A felling head hangs from this plate, which also guides cut stems. From the rotator's axis, x forward: a 95 mm socket is welded on top at the origin. Below are a 120 x 100 mm post with 5 mm walls, centred at x = 65, two 10 mm gussets behind it at y = ±35, and a 4 mm skirt from (-5, 130) forward. Hoses drop from above into the post. Arms swing on 25 mm pins at (-30, ±200), each loading the plate with about 30 kN. A 50 mm accumulator with an M10 stud stands at (-92, -132). Stems of 40 to 220 mm lean on the front edge, about 210 mm out at the middle, and must not roll sideways. Head and stems weigh 5.2 kN, and the rotator twists with 900 N m. Snow and bark collect here. 150 a year.

All of this fits in one laser-cut plate of 10 mm S355. The arm pins bear on it with 30,000 / (25 x 10) = 120 MPa.

The front edge follows a shallow V, from 212 mm at the middle to 252 mm at the sides, so that stems settle toward the centre. Nine notches, cut 9 mm into it at 22 mm pitch, stop thin ones from rolling.

The hoses want an opening inside the post, but the socket overlaps it. I cut 80 x 90 mm and leave a disc of 55.5 mm radius standing, which gives the socket an 8 mm weld ledge all round. Half of the socket lies behind the post; the gussets carry that half.

A 14 mm hole drains the socket, and a 220 x 50 mm slot lets snow and bark fall through. At the origin the drain would reach x = 7, which is 2 mm over the post's rear wall, and the post's weld would run into it. So its centre is at x = -12; there it clears the post by 10 mm and still opens into the socket. A rounded lobe at the back carries the accumulator, whose stud screws into the plate.

The model, in build123d:

```python
"""Collector roof."""

import math
from build123d import *

def polar(r, angle, about=(0, 0)):
    return (about[0] + r * math.cos(math.radians(angle)), about[1] + r * math.sin(math.radians(angle)))


def bearing(a, b):
    return math.degrees(math.atan2(b[1] - a[1], b[0] - a[0]))


WELD_LAND = 8
LEAD = 0.5  # lead-in of bores
MID_PIN = 25
PLATE_T = 10
ARM_PIVOT = (-30, 200)
PLATE_BACK, PLATE_HALF, PLATE_SHOULDER, PLATE_EAR = -58, 138, 215, 28
SADDLE_X, SADDLE_SLOPE, TEETH, TOOTH_PITCH, TOOTH_H = 212, 0.4, 9, 22, 9  # a toothed V guides the stems
PLATE_WINDOW, PLATE_WINDOW_X = (220, 50), 162  # lets snow and bark through
ROOF_WAY = (80, 90)
ROOF_WAY_X = 79
SOCKET_D = 95
DRAIN_D = 14
DRAIN_AT = (-12, 0)  # behind the post and its weld, still inside the socket
ACCUMULATOR_AT = (-92, -132)
ACCUMULATOR_D = 50
ACCUMULATOR_STUD = 10


def belt(circles):
    """The outline drawn taut round circles (x, y, r), anticlockwise; r < 0 is a hollow, r = 0 a corner."""
    spans = []
    for a, b in zip(circles, circles[1:] + circles[:1]):
        out = bearing(a, b) - math.degrees(math.acos((a[2] - b[2]) / math.dist(a[:2], b[:2])))
        spans.append((out, polar(a[2], out, a), polar(b[2], out, b)))
    with BuildSketch(mode=Mode.PRIVATE) as outline:
        with BuildLine():
            for c, (before, _, start), (after, end, to) in zip(circles, spans[-1:] + spans, spans):
                if c[2]:
                    wrap = (after - before) % 360 if c[2] > 0 else -((before - after) % 360)
                    ThreePointArc(start, polar(c[2], before + wrap / 2, c), end)
                Line(end, to)
        make_face()
    return outline.sketch


def rounded(corners):
    """The outline through corners (x, y, radius)."""
    with BuildSketch(mode=Mode.PRIVATE) as outline:
        Polygon(*[c[:2] for c in corners], align=None)
        for x, y, r in corners:
            if r:
                fillet(outline.vertices().sort_by_distance((x, y, 0))[0], r)
    return outline.sketch


def mouths(plate, *bores, both=False):
    """The top edges of a plate's bores, or both their edges."""
    rims = plate.edges().filter_by(GeomType.CIRCLE).filter_by(lambda e: e.is_closed and round(2 * e.radius, 2) in bores)
    return rims if both else rims.group_by(Axis.Z)[-1]


ARM_PIVOTS = [(ARM_PIVOT[0], s * ARM_PIVOT[1]) for s in (1, -1)]


def toothed_plate(ear):
    """The plate's outline, with a toothed saddle for the stems; ear adds the accumulator's lobe."""
    half = TEETH * TOOTH_PITCH / 2
    saddle = [(round(SADDLE_X + SADDLE_SLOPE * abs(y)) - TOOTH_H * (k % 2), y, 0) for k in range(2 * TEETH + 1) for y in [k * TOOTH_PITCH / 2 - half]]
    far = [(PLATE_SHOULDER, PLATE_HALF, 25), (30, PLATE_HALF, 50), (ARM_PIVOT[0] + PLATE_EAR - 4, ARM_PIVOT[1] + PLATE_EAR, 26), (PLATE_BACK, ARM_PIVOT[1] + PLATE_EAR, 26)]
    with BuildSketch(mode=Mode.PRIVATE) as plate:
        add(rounded([*[(x, -y, r) for x, y, r in reversed(far)], *saddle, *far]))
        if ear:
            add(belt([(*ACCUMULATOR_AT, ACCUMULATOR_D / 2 + 3), (0, 20 - PLATE_HALF, 20)]))
        with Locations((PLATE_WINDOW_X, 0)):
            SlotOverall(*PLATE_WINDOW, rotation=90, mode=Mode.SUBTRACT)
    return plate.sketch


with BuildPart() as roof:
    with BuildSketch():
        add(toothed_plate(True))
        with Locations((ROOF_WAY_X, 0)):
            RectangleRounded(*ROOF_WAY, 6, mode=Mode.SUBTRACT)
        Circle(SOCKET_D / 2 + WELD_LAND)
    extrude(amount=PLATE_T)
    for places, d in ((ARM_PIVOTS, MID_PIN), ([ACCUMULATOR_AT], ACCUMULATOR_STUD), ([DRAIN_AT], DRAIN_D)):
        with Locations(*places):
            Hole(d / 2)
    chamfer(mouths(roof, MID_PIN), LEAD)

result = roof.part
```
